A vacuum sensor's electronics box is pushed onto a neck behind the sensor's flange. The neck carries, aligns and earths the box, and guards the sensor's pins when it is off. Measure back from the flange's rear face.

- Flange, 304L steel: a pocket 44.1 mm wide and 2 mm deep. Washers round it leave a 46.7 mm circle free.
- Pins: tips at 29.3 mm.
- The box's sleeve: 44.1 mm bore from 24.3 mm to a shoulder at 39.3 mm, where the neck must stop. An O-ring grips the neck at the mouth.
- The box's socket, inside the neck: 39.5 mm across, front at 20.8 mm. Its keyway at the top is 3.1 mm wide and ends at 39.3 mm. A 3 × 6 mm pin in the neck must enter it before the sensor's pins reach the socket.

The box weighs at most 44 N, acting at 139 mm. The neck stays on during the 200 °C bake, in air. 1,000 a year.

The bake and the steel flange decide the material: 304L welds to the flange and grows with it. The neck is a piece of tube, turned to fit, drilled once and left bare, so that it earths the box.

Outside it is 44 mm, which gives 0.1 mm play in the sleeve and stays 1.35 mm clear of the washers. The 40 mm bore leaves 0.25 mm round the socket. The wall between is 2 mm.

The length is 41.3 mm: 2 mm in the flange's pocket and 39.3 mm to the sleeve's shoulder. The rim thus stands 10 mm beyond the pin tips and protects them when the box is off.

A 2.98 mm hole through the top wall, 34.3 mm from the flange, holds the 3 mm key pin by a press fit. The pin's far edge is at 35.8 mm, so it enters the keyway 6.5 mm before the sensor's pins reach the socket.

At the flange the box bends the tube with at most 44 N × 139 mm / 2,650 mm³ = 2.3 MPa.

The part in build123d (millimetres):

```python
"""Neck. z = 0 is the flange's front face, and its rear face lies at z = -12.7; the box comes from -z, and +y is the top."""

from build123d import *

CF_T = 12.7
NECK_END = -52
NECK_D, NECK_BORE, NECK_SUNK = 44, 40, 2
KEY_HOLE = 2.98
KEY_Z = -47
CUT = Mode.SUBTRACT
STANDING = (Align.CENTER, Align.CENTER, Align.MIN)


def around(r, angles, z=0):
    """Places on a circle, pointing along its axis."""
    return [Rot(0, 0, a) * Pos(r, 0, z) for a in angles]


def radial(r, angles, z=0):
    """Places on a circle, pointing outward."""
    return [place * Rot(0, 90, 0) for place in around(r, angles, z)]


def shaft(d, z0, z1, mode=Mode.ADD):
    with Locations((0, 0, min(z0, z1))):
        Cylinder(d / 2, abs(z1 - z0), align=STANDING, mode=mode)


def bore(d, z0, z1):
    shaft(d, z0, z1, CUT)


with BuildPart() as neck:
    shaft(NECK_D, NECK_END, NECK_SUNK - CF_T)
    bore(NECK_BORE, NECK_END, 0)
    with Locations(radial(0, [90], KEY_Z)):
        bore(KEY_HOLE, 0, NECK_D)

result = neck.part
```
